- Turns a gauge's pointer through 270 degrees when the link from the Bourdon tube moves 2.8 mm.
- All positions are from its arbor's axis, seen from behind. Pressure turns it clockwise.
- Arbor: a 4.02 mm seat with a 5.5 mm collar.
- Pinion on the pointer shaft: 29.25 mm away, 15 teeth, module 0.3, 20 degrees, profile shift +0.3.
- Link bolt: a 2.5 mm square neck, 0.8 mm long. At zero it stands 7.2 mm out, 177.7 degrees anticlockwise from the line to the pinion. For calibration it must slide 1.5 mm inward or outward without turning.
- A fixed pillar, 4.5 mm thick, stands on the line to the pinion, 16.25 mm out, and passes through this part's plane. It should stop the pointer about 20 degrees below zero and 38 above full scale.
- Pull of the link: up to 2 N (estimate).
- 40,000 a year, working dry at -40 to +60 °C.

The link's 2.8 mm at a 7.2 mm arm gives about 22.5 degrees, and the pointer needs 270. The mesh must multiply by 12, so the teeth are those of a 180-tooth wheel, with a shift of -0.3 to suit the pinion.

- **Teeth:** they span 46 degrees. At either stop, 9 degrees of teeth remain beyond the mesh.
- **Window:** a curved slot 4.9 mm wide lets the pillar through. Its ends allow 27.4 degrees, or 329 at the pointer: the scale plus both margins.
- **Tail slot:** 2.7 × 6 mm with square ends. It guides the bolt's neck, stops it turning and gives 1.5 mm either way, which is 20% of the arm.
- **Tail length:** it ends 12.6 mm from the axis, well inside the 26.5 mm root radius, so the hob passes over it.

It is blanked from 1 mm stainless 304, with webs of 1.5 mm or more for clean piercing. The bore is reamed and the teeth are hobbed on it, so they run true.

The part in CadQuery (millimetres):

```python
"""Sector, seen from behind, with the arbor's axis as origin.

X runs through the middle of the teeth; at zero it stands 12 degrees anticlockwise from the line to the pinion.
"""

from math import acos, atan2, cos, degrees, dist, pi, radians, sin, tan
import cadquery as cq

TUBE_R, TUBE_START, TUBE_ARC, TUBE_LEAD = 40, -72, 255, 6
LUG_OFFSET = 7
LUG_REACH = 6.5
LINK_L = 13
BOLT_SQUARE = 2.5
SLOT_W, SLOT_TRAVEL, SLOT_CORNER_R, TAIL_ARM, TAIL_W = 2.7, 3, 0.5, 7.2, 5.7  # the bolt slides by 20% of the arm either way: about 26% more span or 17% less
MODULE, PINION_TEETH, SECTOR_TEETH, PRESSURE_ANGLE, SHIFT, BACKLASH = 0.3, 15, 180, 20, 0.3, 0.02
MOVEMENT_ANGLE = 225
PILLAR_X = 13
SECTOR_T = 1
SECTOR_FAN = 23
SECTOR_HUB_R = 4
SECTOR_BORE = 4
SECTOR_REST = 12
STOP_W, STOP_ARC = 4.9, 26  # the sector's window round the pillar


def polar(radius, angle, ahead=0):
    """The point at a radius and angle, moved ahead along the tangent."""
    a = radians(angle)
    return (radius * cos(a) - ahead * sin(a), radius * sin(a) + ahead * cos(a))


CENTRES = MODULE * (PINION_TEETH + SECTOR_TEETH) / 2
ARBOR_AT = polar(CENTRES, MOVEMENT_ANGLE)
TUBE_END = TUBE_START + TUBE_ARC
TIP_AT = polar(TUBE_R - LUG_OFFSET, TUBE_END, TUBE_LEAD + LUG_REACH)
TIP_DISTANCE = dist(ARBOR_AT, TIP_AT)
TAIL_ANGLE = degrees(
    atan2(TIP_AT[1] - ARBOR_AT[1], TIP_AT[0] - ARBOR_AT[0])
    + acos((TAIL_ARM**2 + TIP_DISTANCE**2 - LINK_L**2) / (2 * TAIL_ARM * TIP_DISTANCE))
)
SECTOR_ANGLE = MOVEMENT_ANGLE - 180 + SECTOR_REST


def tooth_gap(teeth, shift):
    """The gap between two involute teeth, on the X axis."""
    pitch_r = MODULE * teeth / 2
    base_r, root_r = pitch_r * cos(radians(PRESSURE_ANGLE)), pitch_r + (shift - 1.25) * MODULE
    width = MODULE * (pi / 2 - 2 * shift * tan(radians(PRESSURE_ANGLE))) + BACKLASH

    def involute(r):
        angle = acos(base_r / r)
        return tan(angle) - angle

    def flank(r):
        return polar(r, degrees(width / 2 / pitch_r + involute(r) - involute(pitch_r)))

    root, middle, end = (flank(root_r + depth * MODULE) for depth in (0, 1.25, 2.5))
    return (
        cq.Workplane("XY")
        .moveTo(root[0], -root[1])
        .lineTo(*root)
        .threePointArc(middle, end)
        .lineTo(end[0], -end[1])
        .threePointArc((middle[0], -middle[1]), (root[0], -root[1]))
        .close()
        .extrude(SECTOR_T)
    )


tip_r, step = MODULE * (SECTOR_TEETH / 2 + 1 - SHIFT), 360 / SECTOR_TEETH
tail, tail_l = TAIL_ANGLE - SECTOR_ANGLE, TAIL_ARM + SLOT_TRAVEL / 2 + 2 * SLOT_CORNER_R
touch = SECTOR_FAN + degrees(acos(SECTOR_HUB_R / tip_r))

sector = (
    cq.Workplane("XY")
    .moveTo(*polar(tip_r, -SECTOR_FAN))
    .threePointArc((tip_r, 0), polar(tip_r, SECTOR_FAN))
    .lineTo(*polar(SECTOR_HUB_R, touch))
    .threePointArc((-SECTOR_HUB_R, 0), polar(SECTOR_HUB_R, -touch))
    .close()
    .extrude(SECTOR_T)
)
arm = (
    cq.Workplane("XY")
    .center(tail_l / 2, 0)
    .slot2D(tail_l + TAIL_W, TAIL_W)
    .extrude(SECTOR_T)
    .rotate((0, 0, 0), (0, 0, 1), tail)
)
sector = sector.union(arm)

# Span slot, square-ended for the bolt's neck: a shorter arm gives more sweep
span_slot = (
    cq.Workplane("XY")
    .box(SLOT_TRAVEL + BOLT_SQUARE + SLOT_CORNER_R, SLOT_W, SECTOR_T, centered=(True, True, False))
    .edges("|Z")
    .fillet(SLOT_CORNER_R)
    .translate((TAIL_ARM, 0, 0))
    .rotate((0, 0, 0), (0, 0, 1), tail)
)
sector = sector.cut(span_slot)

# The window's ends are the overtravel stops
track_r, stop = CENTRES - PILLAR_X, STOP_ARC / 2
inner_r, outer_r = track_r - STOP_W / 2, track_r + STOP_W / 2
window = (
    cq.Workplane("XY")
    .moveTo(*polar(outer_r, -stop))
    .threePointArc((outer_r, 0), polar(outer_r, stop))
    .threePointArc(polar(track_r, stop, STOP_W / 2), polar(inner_r, stop))
    .threePointArc((inner_r, 0), polar(inner_r, -stop))
    .threePointArc(polar(track_r, -stop, -STOP_W / 2), polar(outer_r, -stop))
    .close()
    .extrude(SECTOR_T)
)
bore = cq.Workplane("XY").circle(SECTOR_BORE / 2).extrude(SECTOR_T)
sector = sector.cut(window).cut(bore)

gap = tooth_gap(SECTOR_TEETH, -SHIFT).val()
gaps = (
    cq.Workplane("XY")
    .polarArray(0, -SECTOR_FAN, 2 * SECTOR_FAN, round(2 * SECTOR_FAN / step) + 1)
    .eachpoint(lambda loc: gap.moved(loc))
)

result = sector.cut(gaps)
```
